Our tug pulls its trolley by a 16 mm drop pin. The pin's upper end is held by a 5 mm plate under the frame. This part holds the lower end.

Take the pin's axis and the plate's underside as datum. Two M8 bolts come down through the plate, 75 mm ahead of the pin and 20 mm to each side of the centre line. The trolley's eye is 10 mm thick, 44 mm wide and round about the pin, and its middle hangs 81 mm below the plate. On sills it rides up and down by 15 mm. The drawbar swings 75° to each side and must not touch this part.

The pull is 350 N, straight back. We build 300 tugs a year, for dry factory floors.

The lower end of the pin has to be reached from bolts that sit ahead of it and well above, so the part is a step: a flange under the plate, a web down, and a foot under the eye. Two folds in 5 mm S235 make it from one laser blank.

The foot's upper face lies 105 mm below the plate. The eye's underside is at 86, so it has 19 mm to drop. The web stands 40 mm ahead of the pin; the eye reaches only 22, at any swing.

With the eye 15 mm low, the foot takes 313 of the 350 N. Over 105 mm that is 33 N m at the upper fold, and 76 × 5 mm of section carries it at 104 MPa. The width also gives the two bolts room. The foot's end is rounded with a 26 mm radius, and the pin hole is 16.5 mm so that the pin drops through freely. Zinc plating protects it.

The part in build123d (millimetres):

```python
"""Hitch jaw. Lower jaw of the hitch; z = 0 is the face that lies under the plate. The pin's axis is at x = 0, y = 860, and y runs rearward"""

from build123d import *

SIDES = (-1, 1)
CLEAR = {3: 3.4, 4: 4.5, 5: 5.5, 6: 6.6, 8: 9}  # clearance holes
BRACKET_T = 5
HITCH_Y = 860
HITCH_D = 16
HITCH_W = 76
JAW_DROP, JAW_STEP_Y, JAW_SCREW = 105, 815, (20, 785)
FOOT = (Align.CENTER, Align.CENTER, Align.MIN)
CUT = Mode.SUBTRACT
Z = Vector(0, 0, 1)


def pegs(d, starts, way, length, mode=Mode.ADD):
    """Cylinders from each start along one way."""
    with Locations(*[Plane(origin=start, z_dir=way) for start in starts]):
        Cylinder(d / 2, length, align=FOOT, mode=mode)


def holes(d, starts, way, depth):
    """Holes from each start along one way."""
    pegs(d, starts, way, depth, CUT)


def strip(points, t, radii, plane):
    """The section of bent sheet: one face runs through the points, the metal lies to its left, and each corner has an inside radius."""
    points = [Vector(p) for p in points]
    ways = [(b - a).normalized() for a, b in zip(points, points[1:])]
    lefts = [Z.cross(w) for w in ways]
    mitres = [lefts[0], *[(a + b) / (1 + a.dot(b)) for a, b in zip(lefts, lefts[1:])], lefts[-1]]
    other = [p + m * t for p, m in zip(points, mitres)]
    radii = radii if isinstance(radii, tuple) else (radii,) * (len(points) - 2)
    with BuildSketch(plane) as s:
        Polygon(*[(p.X, p.Y) for p in points + other[::-1]], align=None)
        for k, r in enumerate(radii, 1):
            inside, outside = (other[k], points[k]) if ways[k - 1].cross(ways[k]).Z > 0 else (points[k], other[k])
            fillet(s.vertices().sort_by_distance(outside)[0], r + t)
            fillet(s.vertices().sort_by_distance(inside)[0], r)
    return s.sketch


t = BRACKET_T
line = [(JAW_SCREW[1] - 25, -t), (JAW_STEP_Y, -t), (JAW_STEP_Y, -t - JAW_DROP), (HITCH_Y + 26, -t - JAW_DROP)]
with BuildPart() as p:
    extrude(strip(line, t, t, Plane.YZ), HITCH_W / 2, both=True)
    fillet(p.edges().filter_by(Axis.Z).group_by(Axis.Y)[-1], 26)
    holes(HITCH_D + 0.5, [(0, HITCH_Y, -JAW_DROP)], -Z, t)
    holes(CLEAR[8], [(s * JAW_SCREW[0], JAW_SCREW[1], 0) for s in SIDES], -Z, t)

result = p.part
```
